- Job: a charger's box hangs on screws through keyholes in its floor. This piece closes one keyhole off from the inside, for good, so that rain and fingers stop there.
- Datum: top face of a ring that stands on the floor round the keyhole. The ring is 20.5 mm outside and 17.2 mm inside at this face, in PC-ABS V0.
- The hung screw's head is 8 mm across. Its top lies 2 mm below the datum, and its centre moves up to 3.5 mm either way from the ring's axis.
- Environment: IP54, -25 to +50 °C outdoors, live parts on the inner side.
- Three per box, 90,000 a year.

A permanent, tight joint between two small plastic faces suggests ultrasonic welding, so I mould the cap in the ring's own PC-ABS V0.

It is a disc 20.5 mm across, to match the ring, and 1.5 mm thick. On its underside runs a ridge 0.4 high and 0.8 wide at its foot, at 18.75 mm diameter, over the middle of the ring's face. The ridge concentrates the energy, melts first and closes the joint all round.

A skirt 16.8 mm across at its tip drops into the ring and centres the cap before welding. The screw's head can swing out to 7.5 mm from the axis, under the skirt's inner edge at 7.2 mm. I therefore keep the skirt 1 mm deep, which leaves 1 mm over the head once the ridge has melted.

The model, in build123d:

```python
"""Keyhole cap."""

from build123d import *

KEYHOLE_RING = (17, 20.5)
WELD_RIDGE = 0.4


def turned(*profile):
    """A round body from (diameter, z) corners."""
    with BuildPart() as body:
        with BuildSketch(Plane.XZ):
            Polygon(*[(d / 2, z) for d, z in profile], align=None)
        revolve(axis=Axis.Z)
    return body.part


bore, outside = KEYHOLE_RING
ridge = [((bore + outside) / 2 + 2 * k * WELD_RIDGE, (abs(k) - 1) * WELD_RIDGE) for k in (-1, 0, 1)]

result = turned((0, 0), (bore - 2.6, 0), (bore - 2.5, -1), (bore - 0.2, -1), (bore - 0.1, 0), *ridge, (outside, 0), (outside - 0.1, 1.5), (0, 1.5))
```
